On a 20 mm pivot pin, a flat steel link must be kept clear of the rocking boss beside it. The boss has a bearing flush in its end, whose inner ring is 27 mm across and whose outer ring turns with the boss. The pin's end screw clamps link, spacer and inner ring together with about 15 kN. A few millimetres of running gap are enough. The yearly need is 1,200.

The spacer may touch only the ring that stands still with the pin. An outside diameter of 26 mm keeps it within the 27 mm inner ring, clear of the seal and the outer ring.

A thickness of 3 mm gives the boss that much room from the link. The bore is 20.2 mm, so the spacer drops over the pin by hand; it locates nothing, and the clamped faces hold it.

What it does feel is the screw. On the 167 mm² of face inside its chamfers, 15 kN makes 90 MPa, which C45 takes without bedding in, so the clamp stays tight. It is turned and parted from tube, with 0.3 mm chamfers that leave most of the narrow face bearing.

The part in CadQuery (millimetres):

```python
"""Link spacer."""

import cadquery as cq

spacer_l = 3
link_bearing = (20, 42, 16)

bore = link_bearing[0] + 0.2
d = 26
length = spacer_l
edge = 0.3

result = (
    cq.Workplane("XY")
    .circle(d / 2)
    .circle(bore / 2)
    .extrude(length)
    .faces("|Z")
    .edges()
    .chamfer(edge)
)
```
